Design the sliding stem that joins a vacuum capacitor's moving plate to its drive nut. Its foot, the datum, is fixed in a copper plate's socket, 20.03 mm wide and 1.5 mm deep. Above that it slides 12 mm in a greased bronze bore of 20 H6, with at least 0.02 mm of play. The nut has an M12 × 1 shank, 17 mm long under a flange that stands 56.6 mm up; it is set by turning, and two M3 screws on a 16 mm circle then press on the stem's end, 3 mm under the flange. A 6.35 mm drive screw comes down through the nut to 32 mm above the foot. The pull is up to 225 N. Before the nut is fitted, an M5 rod from above must hold up to 225 N. Trapped air must escape. 1,000 pieces are made yearly.

The stem slides in bronze and goes through a brazing furnace, so I choose 304L stainless steel, turned and then ground to 19.98 mm for the 0.02 mm of play.

At 53.6 mm it ends 3 mm below the nut's flange. An M12 × 1 thread, 18 mm deep, takes the shank with room to set it. The wall round the thread is 4 mm thick, so the end face is wide enough for the two lock screws.

Below the thread an 11 mm bore runs to 26 mm from the top, which leaves 4.5 mm under the drive screw at its deepest. Then comes an 8 mm web, tapped M5 for the rod. The foot is bored out below the web.

The M5 hole also lets air through to the foot, where a 2 mm cross hole, 3 mm up, leads it out just above the socket. A 0.5 mm chamfer at the top leads the stem into its guide.

The part in CadQuery (millimetres):

```python
"""Sleeve."""

import cadquery as cq

EDGE = 0.3  # edge break
LEAD_IN = 0.5
RUN_PLAY = 0.02  # least play of the sleeve in its guide, 20 H6/f6
M5 = 5
RING_H = 11
PLATE_T = 4
RIM_T = 1
UPPER_COLLAR_H, LOWER_COLLAR_H = 19.5, 9
INSULATOR_H = 40
FOIL_T = 0.05
STRIP_H = 13
STRIP_SUNK = 1
TIP_GAP = 1  # from a spiral's free edge to the other plate at the lower stop
OVERTRAVEL = 0.8
MOVING_T = 3.5
SOCKET_H = 1.5
GUIDE_BORE = 20
NOSE_H = 5
VENT_W = 2
VENT_Z = 3
SLEEVE_THREAD, SLEEVE_PITCH, SLEEVE_THREAD_L = 12, 1, 18  # M12 x 1
SLEEVE_BORE_L, WEB_T = 26, 8  # the web is tapped M5 for a draw rod
SETTING_GAP = 3  # from sleeve to flange, the room for setting the lower stop
RIM_H, END_H = RING_H + RIM_T, RING_H + PLATE_T
SLEEVE_D, SLEEVE_BORE = GUIDE_BORE - RUN_PLAY, SLEEVE_THREAD - SLEEVE_PITCH
Z_INSULATOR = RIM_H + LOWER_COLLAR_H + FOIL_T
Z_UPPER_SEAM = Z_INSULATOR + INSULATOR_H + FOIL_T + UPPER_COLLAR_H
Z_DECK = Z_UPPER_SEAM + RIM_T
Z_SPIRAL = END_H + TIP_GAP + OVERTRAVEL
Z_MOVING = Z_SPIRAL + STRIP_H - STRIP_SUNK
Z_BELLOWS = Z_MOVING + MOVING_T
Z_SLEEVE = Z_BELLOWS - SOCKET_H
Z_GUIDE = Z_DECK + NOSE_H
Z_FLANGE = Z_GUIDE + OVERTRAVEL
SLEEVE_L = Z_FLANGE - SETTING_GAP - Z_SLEEVE
SLEEVE_FOOT_L = SLEEVE_L - SLEEVE_BORE_L - WEB_T

sleeve = (
    cq.Workplane("XY")
    .circle(SLEEVE_D / 2)
    .extrude(SLEEVE_L)
    .faces(">Z").workplane()
    .cboreHole(SLEEVE_BORE, SLEEVE_THREAD, SLEEVE_THREAD_L, SLEEVE_BORE_L)
    .faces("<Z").workplane()
    .cboreHole(M5, SLEEVE_BORE, SLEEVE_FOOT_L)
)
sleeve = sleeve.faces(">Z").edges(cq.selectors.RadiusNthSelector(-1)).chamfer(LEAD_IN)
sleeve = sleeve.faces("<Z").edges(cq.selectors.RadiusNthSelector(-1)).chamfer(EDGE)
sleeve = sleeve.faces(">Z").edges(cq.selectors.RadiusNthSelector(0)).chamfer(EDGE)

# vents the room under the screw
vent = cq.Workplane("YZ").center(0, VENT_Z).circle(VENT_W / 2).extrude(SLEEVE_D)

result = sleeve.cut(vent)
```
